A robot's torso shell is open at the top, and a round neck turns in the middle. Close the space between them.

- Datum: x across, -y forward, z up from the floor. The neck's axis is at x = 0, y = 5.
- Torso opening: an oval edge through (±59, 8, 425), (0, -67, 403) and (0, 52, 418). Under this edge the shell's 2.6 mm wall leans into the opening, by 0.3 mm at the sides, 0.9 mm in front and 1.2 mm behind.
- Neck: 53 mm across, its lower end at z = 409. It turns 60 degrees each way and must not rub. It is fitted after this piece.
- Support: a metal plate with its top at z = 396 and M2.5 nuts at (±22.5, -2.5). The torso shell is removable and can't carry anything.
- The head nods close above, so nothing may rise over z = 425.
- The screws must not show on the finished robot.
- Accent colour; hands will press on it; 2,000 a year.

The torso shell comes off for repairs, so this piece has to stand on the metal plate by itself. I make it a dished ring with six legs, moulded in one from ABS and painted.

The ring is 2.6 mm thick, measured upright; at the steep outer edge of its sides that is 1.7 mm square to the surface. Its outer edge follows the torso's edge 0.6 mm inside it at the sides, 1.3 mm in front and 1.6 mm behind. Less the lean of the shell's wall, that leaves 0.3 mm at the sides and 0.4 mm in front and behind, so the shell comes away freely. With only 1.1 mm behind, the two would overlap by 0.1 mm. From there the ring runs to z = 413 at the neck: it dips from the high sides and climbs from the low front, and stays under z = 425. The 55 mm bore leaves 1 mm round the neck. The neck reaches 4 mm below the bore's edge, so one can't look in.

Two of the legs stand just outside the neck, and their feet turn inward to the two nuts. Each foot is 2 mm thick with a 2.8 mm hole. A driver reaches both screws through the bore before the neck is fitted, and the neck then covers them. The legs widen upward by a small taper for the mould.

These two legs alone are too few for the hands. They stand nearly in one line across the robot, so a push in front of them or behind would bend them. 50 N on the front edge, 62 mm ahead of the legs, gives 3100 N mm. The two sections of 2 x 7.2 mm have a modulus of 35 mm³ together, so they would see 90 MPa, and ABS yields at about 40. So the ring has four more legs, 2 mm thick and 5 mm wide, that stand on the plate without screws: two at (±12, -23.5) and two at (±22, 27), where the plate is free.

The same push is 42 mm ahead of the front pair, and tips the ring over it with 2100 N mm. The screwed legs, 20 mm behind that pair, hold against this with 105 N together. The front pair then bears 155 N, which is 9 MPa at its feet, where the taper leaves 1.8 x 4.8 mm. Each screwed foot is pulled up by 53 N, 1.4 mm from the edge of its screw's head; its section of 7 x 2 mm sees 16 MPa. Over the front pair the ring is 107 mm wide and has a modulus of 120 mm³, so it sees 18 MPa, or 35 if only half its width carries. Behind, the edge is only 23 mm past its pair, so a push there does less.

The part in build123d (millimetres):

```python
"""Collar."""

import math
from bisect import bisect
from itertools import accumulate
from build123d import *

NECK_Y, NOD_Z = 5, 451
SHOULDER_X = 134
WALL = 2.6
M2, M2_5, M3, M4 = 2, 2.5, 3, 4
CLEAR = {M2: 2.3, M2_5: 2.8, M3: 3.4, M4: 4.5}
TORSO = [(255, 56, -68, -11, 46, 2, 2, 0.06, 0), (264, 69, -89, -8, 64, 2.2, 2.2, 0.04, 0), (295, 88, -94, -2, 74, 2.2, 2.3, 0, 0), (328, 91, -90, 4, 79, 2, 2.3, 0, 0),
         (352, 107, -88, 8, 80, 1.9, 2.2, 0, 0), (385, 108, -84, 8, 77, 1.9, 2.2, 0, 0), (414, 106, -77, 8, 69, 2, 2.1, 0.03, 2), (423, 85, -73, 8, 59, 2, 2, 0.05, 3.3),
         (425, 59, -67, 8, 52, 2.1, 2, 0.06, 3.9)]
COLLAR_Z, COLLAR_SCREWS = 413, [(22.5, -2.5), (-22.5, -2.5)]  # at the neck; its screws lie under the neck's sleeve
COLLAR_PROPS = [(12, -23.5), (-12, -23.5), (22, 27), (-22, 27)]  # legs without screws, where the plate is free
NECK_R = 26.5
SHEET = 2
SERVO_FACE = 16
HORN_FACE = 19.5
YOKE_REACH = 24
HUB_L = 27.5
PLATE_TOP = SERVO_FACE + SHEET  # from a servo's middle to the far face of the plate that it hangs on
HUB_X = SHOULDER_X - YOKE_REACH - 2 * SHEET  # serves only FRAME_X, which this piece doesn't use
NECK_HUB_Z = NOD_Z - YOKE_REACH - SHEET
FRAME_X, FRAME_TOP_Z = (face - HUB_L - HORN_FACE + PLATE_TOP for face in (HUB_X, NECK_HUB_Z))
AROUND = 32


def blend(rows, count):
    """Sections at even steps along the fair curve (a cubic B-spline) that the control rows span."""
    spans, fine = len(rows) - 3, []
    knots = [0, 0, 0, *range(spans + 1), spans, spans, spans]
    for i in range(401):
        u = spans * i / 400
        k = min(int(u), spans - 1)
        d = list(rows[k:k + 4])
        for r in (1, 2, 3):
            for j in range(3, r - 1, -1):
                a = (u - knots[j + k]) / (knots[j + k + 4 - r] - knots[j + k])
                d[j] = mixed(d[j - 1], d[j], a)
        fine.append(d[3])
    run = [0, *accumulate(math.hypot(b[0] - a[0], max(abs(q - p) for p, q in zip(a[1:], b[1:]))) for a, b in zip(fine, fine[1:]))]
    return [looked_up(run, fine, run[-1] * i / (count - 1)) for i in range(count)]


def mixed(a, b, share):
    return [p + (q - p) * share for p, q in zip(a, b)]


def looked_up(keys, rows, key):
    i = min(max(bisect(keys, key), 1), len(keys) - 1)
    return mixed(rows[i - 1], rows[i], (key - keys[i - 1]) / (keys[i] - keys[i - 1]))


def oval(left, right, low, high, n_low, n_high):
    """Points round a superellipse, from its top toward the right."""
    points = []
    for k in range(AROUND):
        s, c = math.sin(2 * math.pi * k / AROUND), math.cos(2 * math.pi * k / AROUND)
        n = n_high if c > 0 else n_low
        r = (abs(s) ** n + abs(c) ** n) ** (-1 / n)
        points.append((r * s * (right if s > 0 else left), r * c * (high if c > 0 else low)))
    return points


def upright_ring(z, half, front, mid, back, n_front, n_back, rise, saddle):
    return [Vector(x, mid + y, z + rise * (mid + y) - saddle * (mid + y) ** 2 / 1000) for x, y in oval(half, half, mid - front, back - mid, n_front, n_back)]


def hoop(ring):
    return Wire([Edge.make_spline(ring, periodic=True, parameters=list(range(AROUND + 1)))])


def surface(rings):
    return Shell.make_loft([hoop(ring) for ring in rings], ruled=len(rings) == 2).faces()


def walled(*stretches):
    """A closed wall: each stretch of sections is lofted smooth, and a straight band runs from its end to the next one's start."""
    faces = []
    for rings, following in zip(stretches, [*stretches[1:], stretches[0]]):
        faces += surface(rings) if len(rings) > 1 else []
        faces += surface([rings[-1], following[0]]) if rings[-1] is not following[0] else []
    return Solid(Shell(faces))


Z = Vector(0, 0, 1)


def pin(at, way, d, length, draft=0.0):
    """A round bar from a point; with draft it grows along the way."""
    plane = Plane(at, z_dir=way)
    return Solid.make_cone(d / 2, d / 2 + draft * length, length, plane) if draft else Solid.make_cylinder(d / 2, length, plane)


def block(x0, x1, y0, y1, z0, z1):
    return Solid.make_box(x1 - x0, y1 - y0, z1 - z0, Plane((x0, y0, z0)))


z, half, front, mid, back, n_front, n_back, rise, saddle = TORSO[-1]
neck = (COLLAR_Z, NECK_R + 1, NECK_Y - NECK_R - 1, NECK_Y, NECK_Y + NECK_R + 1, 2, 2, 0, 0)
rows = [(z - 0.6, half - 0.6, front + 1.3, mid, back - 1.6, n_front, n_back, rise, saddle), (z - 7, half - 6, front + 9, mid, back - 6, 2, 2, rise, 2.8),
        (COLLAR_Z, 42, -42, NECK_Y, 40, 2, 2, 0.02, 0.8), neck]
top = [upright_ring(*row) for row in blend(rows, 8)]
under = [[p - Z * WALL for p in ring] for ring in top]
with BuildPart() as collar:
    add(walled(top, under[::-1]))
    for x, y in COLLAR_SCREWS:  # two feet, screwed down through the neck's opening
        foot = Plane((x, y, FRAME_TOP_Z), x_dir=(x, y - NECK_Y, 0))
        reach = NECK_R + 0.5 - math.hypot(x, y - NECK_Y)
        leg = [[(reach + lean, -4 - lean), (reach + 2 + lean, -4 - lean), (reach + 2 + lean, 4 + lean), (reach + lean, 4 + lean)] for lean in (-0.4, 0.4)]
        add(Solid.make_loft([Wire.make_polygon([foot.from_local_coords((*p, z)) for p in section]) for section, z in zip(leg, (0, COLLAR_Z - WALL / 2 - FRAME_TOP_Z))], ruled=True))
        add(foot * block(-3.5, reach + 1, -3.5, 3.5, 0, SHEET))
        add(pin(foot.origin, Z, CLEAR[M2_5], SHEET), mode=Mode.SUBTRACT)
    for x, y in COLLAR_PROPS:  # they take a push in front of the screwed legs or behind
        prop = Plane((x, y, FRAME_TOP_Z), x_dir=(x, y - NECK_Y, 0))
        leg = [[(-1 - grow, -2.5 - grow), (1 + grow, -2.5 - grow), (1 + grow, 2.5 + grow), (-1 - grow, 2.5 + grow)] for grow in (-0.1, 0.1)]
        add(Solid.make_loft([Wire.make_polygon([prop.from_local_coords((*p, z)) for p in section]) for section, z in zip(leg, (0, COLLAR_Z - WALL / 2 - FRAME_TOP_Z))], ruled=True))

result = collar.part
```
